Below a robot's dish tub, a service lid covers the computer. Spilled drinks gather on that lid, and none may pass its edge. This part seals it.

- Lies on a flat plastic ledge under the lid's rim. x is from the drive axle toward the robot's rear, y from the middle.
- Outline: from x -52 to 169, and 118 mm to each side at x 60; a superellipse with exponent 4 ahead of x 60 and 2.5 behind. The ledge is 8 mm wide.
- Eight spacers under the lid, 9.4 mm across, hold it 2.0 mm above the ledge. They stand at (-43, 0), (160, 0), (-27, ±91), (60, ±109) and (136, ±82). Around each the ledge widens to a disc of 19.6 mm.
- The screws inside the spacers are pulled up by hand, so the seal must need little force.
- Opened a few times in its life, without replacing the seal.
- 4,000 a year.

With a hand-tightened plastic lid the seal has to be soft, so it is soft closed-cell EPDM foam, die cut from 3 mm sheet. Open-cell foam won't do: squeezed by only a third, it lets a drink soak through. The spacers stop the lid at 2 mm. The foam is thus squeezed by a third everywhere, however hard the screws are pulled.

The band is 7.5 mm wide, just less than the ledge. The spacers cut into its inner edge, so a plain band would seal only outside them, and what seeps down a screw would get in. At each one the foam widens into a lobe of 17.4 mm with a 10 mm hole, which leaves 3.7 mm of foam on the spacer's inner side. The sealing line therefore runs unbroken inside all eight screws, and what seeps down a screw stays outside it.

The gasket is bonded to the ledge, so it stays in place when the lid is lifted. It is one closed ring without a joint that could leak.

The part in CadQuery (millimetres):

```python
"""Well gasket. At its free thickness. It runs round the inside of each of the lid's screws."""

import math
import cadquery as cq

GAP = 0.5
LID, LID_N, LEDGE = (60, -52, 169, 118), (4, 2.5), 8  # service lid in the well's floor: middle, front and back x, half width
LID_BOSS = 9.4
GASKET_T = 3
GASKET_LOBE = 18.6
LID_SCREWS = [(-43, 0), (160, 0)] + [(x, s * y) for x, y in ((-27, 91), (60, 109), (136, 82)) for s in (-1, 1)]


def between(rows, z):
    """The row at height z, on straight lines between those of the table."""
    k = min(max(sum(r[0] <= z for r in rows) - 1, 0), len(rows) - 2)
    return [a + (b - a) * (z - rows[k][0]) / (rows[k + 1][0] - rows[k][0]) for a, b in zip(rows[k], rows[k + 1])]


def spread(first, last, count):
    return [first + (last - first) * k / count for k in range(count + 1)]


def unit_arch(n, count):
    """Evenly spaced points (across, up) on half a superellipse."""
    turns = [(math.cos(t), math.sin(t)) for t in spread(0, math.pi, 400)]
    fine = [(c / (q := (abs(c) ** n + abs(s) ** n) ** (1 / n)), s / q) for c, s in turns]
    run = [0]
    for a, b in zip(fine, fine[1:]):
        run.append(run[-1] + math.dist(a, b))
    table = [(s, *p) for s, p in zip(run, fine)]
    return [between(table, s)[1:] for s in spread(0, run[-1], count)]


def arch(x, crown, half, n, count=16):
    """The points of one half outline, from its +y foot over the crown to its -y foot."""
    return [(x + (crown - x) * v, half * u) for u, v in unit_arch(n, count)]


def oval(middle, front, back, half, n, inset=0.0):
    """A closed plan outline, set in by so much; n is its fullness (before, behind)."""
    fore = arch(middle, front + inset, half - inset, n[0])
    aft = arch(middle, back - inset, half - inset, n[1])
    return cq.Workplane("XY").spline(
        fore[:-1] + aft[:0:-1], periodic=True, parameters=list(range(33)), makeWire=True
    )


outline = oval(*LID, LID_N).extrude(GASKET_T)
lobes = cq.Workplane("XY").pushPoints(LID_SCREWS).circle(GASKET_LOBE / 2 - 0.6).extrude(GASKET_T)
holes = cq.Workplane("XY").pushPoints(LID_SCREWS).circle(LID_BOSS / 2 + 0.3).extrude(GASKET_T)

# the opening leaves a lobe standing round each screw
opening = oval(*LID, LID_N, LEDGE - GAP).extrude(GASKET_T).cut(lobes)
gasket = outline.cut(opening).cut(holes)

result = gasket
```
